This is the large wheel of the pair that brings 2,400 rpm down to 540 rpm for a tractor's power take-off.

- Pinion: 18 teeth, module 2.5, 20°, 30 mm wide, centred on the case's joint plane. Shaft centres 122.5 mm apart.
- Shaft: 40 mm seat. Measured from the joint plane, rearward positive, a 44 mm collar starts at +14 mm and a bearing's inner ring, 43 mm across, at −24 mm. The gear is held between them.
- Key: 12 × 8 × 32 mm with round ends, centred at −4 mm, standing 3 mm out of the shaft.
- Room: 107 mm radius within 20 mm of the joint plane; beyond that, the 62 mm bearing bore.

The clutch slips at 80 Nm on the pinion, which is 356 Nm here. Splash oil. Five a year.

2,400 / 540 × 18 gives 80 teeth, and 2.5 × (18 + 80) / 2 confirms the 122.5 mm centres. The outside diameter is 205 mm, which leaves 4.5 mm to the case.

The blank is turned from 16MnCr5, broached for the key, hobbed, case-hardened and ground in the bore. Hobbing needs only a standard cutter. Hardening is for wear on the flanks: the root sees just 3.56 kN / (28 × 2.5 × 0.43) ≈ 120 MPa.

The toothed disc is 28 mm wide, 1 mm inside the pinion at each face. It stays solid, since a lightened web isn't worth the turning for five pieces. A 45 mm hub, 10 mm long, fills the gap to the bearing, so no loose spacer is needed.

The keyway reaches 23.3 mm from the axis and so slots right through that thin hub. The disc takes the torque. On the key's 20 mm of straight side, 17.8 kN over 3 mm gives about 300 MPa when the clutch slips.

CAD program (CadQuery, mm):

```python
"""Take-off gear."""

import math
import cadquery as cq

LEAD_IN, BACKLASH = 0.5, 0.2
PTO_KEY = (12, 8, 32, 5)
PTO_DRIVE = (2.5, 18, 80)
PTO_GEAR = (-24, [(45, -14), (205, 14)], [(40, 14)])


def turn(start, steps, bores):
    """A turned body along z. Edges that a tool meets from either end get a lead-in."""
    (hub_d, shoulder), (tip_d, end) = steps
    hub, tip, bore = hub_d / 2, tip_d / 2, bores[0][0] / 2
    return (
        cq.Workplane("XZ")
        .polyline(
            [
                (bore + LEAD_IN, start),
                (hub - LEAD_IN, start),
                (hub, start + LEAD_IN),
                (hub, shoulder),
                (tip - LEAD_IN, shoulder),
                (tip, shoulder + LEAD_IN),
                (tip, end - LEAD_IN),
                (tip - LEAD_IN, end),
                (bore + LEAD_IN, end),
                (bore, end - LEAD_IN),
                (bore, start + LEAD_IN),
            ]
        )
        .close()
        .revolve(360, (0, 0, 0), (0, 1, 0))
    )


def keyway_top(d, key):
    return d / 2 - key[3] + key[1] + 0.3


def keyway(d, key):
    return cq.Workplane("XY").box(keyway_top(d, key), key[0], 1200, centered=(False, True, True))


def tooth_gaps(module, count, z0, z1):
    """The gaps between 20 degree involute teeth; a tooth stands on +x."""
    pitch_r, pressure = module * count / 2, math.radians(20)
    base, root = pitch_r * math.cos(pressure), pitch_r - 1.25 * module
    high = pitch_r + 1.3 * module

    def involute(r):
        a = math.acos(base / r)
        return math.tan(a) - a

    def at(r, side):
        half_gap = (math.pi * module / 2 + BACKLASH) / (2 * pitch_r) + involute(r) - involute(pitch_r)
        return r * math.cos(half_gap), side * r * math.sin(half_gap)

    radii = [root + (high - root) * i / 4 for i in range(5)]
    right, left = ([at(r, side) for r in radii] for side in (-1, 1))
    gap = (
        cq.Workplane("XY", origin=(0, 0, z0))
        .moveTo(*right[0])
        .threePointArc(right[1], right[2])
        .threePointArc(right[3], right[4])
        .lineTo(*left[4])
        .threePointArc(left[3], left[2])
        .threePointArc(left[1], left[0])
        .close()
        .extrude(z1 - z0)
        .val()
    )
    return cq.Workplane("XY").polarArray(0, 180 / count, 360, count).eachpoint(lambda loc: gap.moved(loc))


module, _, count = PTO_DRIVE
(_, shoulder), (_, end) = PTO_GEAR[1]

result = (
    turn(*PTO_GEAR)
    .cut(keyway(PTO_GEAR[2][0][0], PTO_KEY))
    .cut(tooth_gaps(module, count, shoulder, end))
)
```
